A 50 mm wide strap crosses the front of the thigh on a powered leg brace, and on its own it would cut in. Design the cushion that goes between strap and leg.

Take the middle of the strap's front as datum. The strap's inner face is flat for 14 mm to each side, then curves back on a 74 mm radius through 90°. The cuff's rigid band and its own lining begin beyond those curves. At peak torque the thigh pushes forward with 355 N, and the average pressure on it should stay below 45 kPa. The muscle changes shape as the patient walks and sits, so the cushion's corners mustn't dig in. It's worn over thin clothes for two hours at a time and gets warm and damp. 80 a year.

Bearing on the strap's width alone, the load would press with roughly 355 N / (121 × 50 mm) = 59 kPa. So the pad is taller than the strap, 84 mm in the middle.

It covers the 28 mm flat and 45° of each curve, 138 mm along its middle. That leaves the other half of each curve free, so the pad doesn't run into the band's lining. Seen from the front, its face on the thigh is about 121 mm by 79 mm on average, which would bring the pressure down to some 37 kPa if all of it were backed.

Foam alone wouldn't do that: only the strap's 50 mm would stand behind it, and it would bend away above and below, so the pressure could reach 355 N / (121 × 50 mm) = 59 kPa, 14 over the limit. So the outer 1.5 mm of the pad's 8 mm is a formed ABS sheet, 72 mm tall. It stands only 11 mm past the strap above and below, and its curve stiffens it. Less its corners it backs about 117 × 69 mm, for 355 N / (117 × 69 mm) = 44 kPa, 1 under the limit.

The sheet's corners have a radius of 25 mm. At least 3 mm of foam is left all round it and 6.5 mm between it and the thigh, to keep its edge from digging in.

Towards the ends the height falls in a smooth curve to 68 mm, so no tall corner stands against the side of the thigh.

The material is 8 mm foam faced with mesh, which is kinder to damp skin than bare foam. It is cut flat and formed warm, so that its outer face takes the strap's 74 mm radius and can be glued on without creasing. The same tool presses a recess for the sheet into it. The sheet is a piece of its own, cut 137 × 72 mm from 1.5 mm ABS. It is bent warm to the same curve and glued in flush, and the strap is then glued to both. The program builds the foam with its recess.

The part in CadQuery (millimetres):

```python
"""Upper thigh pad: the foam, with a recess for the ABS sheet in its outer face.

The origin is the middle of one end, halfway through the thickness. There x runs along the pad, y along its height and z toward the thigh.
The middle of the strap's front, the brief's datum, lies at x 62.2, y 0, z 27.6, and the pad's flat is turned 45 degrees from x toward z.
"""

import math
import cadquery as cq

CUFFS = {"upper": (72, 27, 84), "lower": (62, 29, 72), "shin": (54, 25, 80)}
BAND_T = 4
PAD_T = 8
PAD_WRAP = 45
TAPE_T = 1
BACKING_T, BACKING_H, BACKING_R, BACKING_RIM = 1.5, 72, 25, 3  # ABS sheet: thickness, height, corner radius, and foam left at each end


def run_of(step):
    return step[0] * math.radians(abs(step[1])) if isinstance(step, tuple) else step


def length_of(path):
    return sum(map(run_of, path))


def station(path, s):
    """The frame at length s along a path of straights and (radius, angle) bends, which starts along x and bends toward z."""
    frame = cq.Location((0, 0, 0))
    for step in path:
        run = min(s, run_of(step))
        if isinstance(step, tuple):
            radius = math.copysign(step[0], step[1])
            turn = cq.Location((0, 0, 0), (0, 1, 0), -math.degrees(run / radius))
            frame = frame * cq.Location((0, 0, radius)) * turn * cq.Location((0, 0, -radius))
        else:
            frame = frame * cq.Location((run, 0, 0))
        s -= run
    return frame


def edge_slope(rows, k, i):
    """An edge leaves a parallel stretch without a kink."""
    before, here, after = rows[max(k - 1, 0)], rows[k], rows[min(k + 1, len(rows) - 1)]
    parallel = any(row is not here and row[i] == here[i] for row in (before, after))
    return 0 if parallel else (after[i] - before[i]) / (after[0] - before[0])


def edges_at(rows, s):
    """Both edges of a strip at length s, on smooth curves through rows of (s, edge, edge)."""
    k = max([0] + [i for i, row in enumerate(rows[:-1]) if row[0] <= s])
    a, b = rows[k], rows[k + 1]
    h = b[0] - a[0]
    t = (s - a[0]) / h
    return [(1 + 2 * t) * (1 - t) ** 2 * a[i] + t * t * (3 - 2 * t) * b[i] + h * t * (1 - t) * ((1 - t) * edge_slope(rows, k, i) - t * edge_slope(rows, k + 1, i)) for i in (1, 2)]


def strip(path, thickness, width):
    """Sheet bent along a path; width is a number, or rows for edges_at."""
    ends = [length_of(path[:k]) for k in range(len(path) + 1)]
    spans = list(zip(path, ends, ends[1:]))

    def point(s, y, side):
        return (station(path, s) * cq.Location((0, y, side * thickness / 2))).toTuple()[0]

    if isinstance(width, list):
        lofts = []
        for step, a, b in spans:
            count = max(6, round((b - a) / 8), round(abs(step[1]) / 12) if isinstance(step, tuple) else 0)
            sections = []
            for k in range(count + 1):
                s = a + (b - a) * k / count
                lo, hi = edges_at(width, s)
                corners = [point(s, y, side) for y, side in ((lo, -1), (hi, -1), (hi, 1), (lo, 1))]
                sections.append(cq.Wire.makePolygon([cq.Vector(*p) for p in corners], close=True))
            lofts.append(cq.Solid.makeLoft(sections))
        return cq.Workplane().newObject(lofts).combine()

    def spot(s, side):
        return point(s, 0, side)[::2]

    # out along one face, back along the other
    profile = cq.Workplane("XZ").moveTo(*spot(0, -1))
    for step, a, b in spans:
        if isinstance(step, tuple):
            profile = profile.threePointArc(spot((a + b) / 2, -1), spot(b, -1))
        else:
            profile = profile.lineTo(*spot(b, -1))
    profile = profile.lineTo(*spot(ends[-1], 1))
    for step, a, b in reversed(spans):
        if isinstance(step, tuple):
            profile = profile.threePointArc(spot((a + b) / 2, 1), spot(a, 1))
        else:
            profile = profile.lineTo(*spot(a, 1))
    return profile.close().extrude(width / 2, both=True)


def pad_path(cuff):
    radius, flat, _ = CUFFS[cuff]
    wrap = (radius + (BAND_T - PAD_T) / 2, PAD_WRAP)
    return [wrap, flat + TAPE_T, wrap]


def pad_edges(cuff, path):
    run, half = length_of(path), CUFFS[cuff][2] / 2
    return [(run * share, drop - half, half - drop) for share, drop in ((0, 8), (0.2, 2.5), (0.5, 0), (0.8, 2.5), (1, 8))]


def backing_room(cuff):
    """Room for the ABS sheet, from its inner face out past the pad's outer face."""
    path, lift = pad_path(cuff), PAD_T - BACKING_T
    run = length_of(path)
    outer = [(step[0] + lift, step[1]) if isinstance(step, tuple) else step for step in path]
    room = strip(outer, PAD_T, 2 * BACKING_H).translate((0, 0, -lift))
    block = cq.Workplane("XY").box(2 * run, BACKING_H, 2 * run).edges("|Z").fillet(BACKING_R).val()
    for s, side in ((BACKING_RIM, 1), (run - BACKING_RIM, -1)):  # each end is cut square to the sheet, with round corners
        end = block.moved(station(path, s) * cq.Location((side * run, 0, 0)))
        room = room.intersect(cq.Workplane(obj=end))
    return room


def cuff_pad(cuff):
    """The foam; the sheet is glued into its recess."""
    path = pad_path(cuff)
    return strip(path, PAD_T, pad_edges(cuff, path)).cut(backing_room(cuff))


cuff = "upper"

result = cuff_pad(cuff)
```
